- Grip pad on the top of a camera rail. It keeps a camera or phone holder from twisting on its single screw.
- Sits in a pocket with rounded ends, 19.5 mm long, 10 mm wide and 1 mm deep, in anodised aluminium.
- The camera's flat base is drawn down until it stands 0.6 mm above the rail's top. The pad must be squeezed lightly there, by about 0.2 mm.
- At least two pads lie under any load. A 3 kg camera held sideways puts about 15 N of shear on each.
- Must not mark the camera; meets skin grease and damp.
- Eight per rail, 40,000 a year.

Grip without marks calls for rubber, and NBR stands skin grease. At 40,000 a year a small compression mould with many cavities pays.

The outline fills the pocket, 19.5 × 10 mm with full round ends, so the pocket's wall takes the 15 N of shear and the glue only keeps the pad down. The solid part is 1.4 mm thick and stands 0.4 mm above the rail.

On it stand square nubs, 1.1 mm wide at the foot and 0.4 mm high, at a pitch of 1.45 mm. They give way under light pressure, where a flat pad of the same height would be stiffer. Pressed down by 0.2 mm, they bring the camera to the wanted 0.6 mm.

The nubs' sides slope 35 degrees, so they leave the mould easily. All the texture is on one face. Nubs that would overhang the rounded ends are left out.

The part in CadQuery (millimetres):

```python
"""Rail pad."""

from math import hypot
import cadquery as cq

PAD_L = 19.5
PAD_W = 10
PAD_T = 1.4
NUB_PITCH, NUB_W, NUB_H, NUB_TAPER, NUB_ROWS = 1.45, 1.1, 0.4, 35, (13, 7)

nx, ny = NUB_ROWS
grid = [
    ((i - (nx - 1) / 2) * NUB_PITCH, (j - (ny - 1) / 2) * NUB_PITCH)
    for i in range(nx)
    for j in range(ny)
]


def fits(p):
    x, y = p
    return hypot(max(abs(x) + NUB_W / 2 - (PAD_L - PAD_W) / 2, 0), abs(y) + NUB_W / 2) < PAD_W / 2


pad = (
    cq.Workplane("XY")
    .slot2D(PAD_L, PAD_W)
    .extrude(PAD_T)
    .faces(">Z")
    .workplane()
    .pushPoints([p for p in grid if fits(p)])
    .rect(NUB_W, NUB_W)
    .extrude(NUB_H, taper=NUB_TAPER)
)

result = pad
```
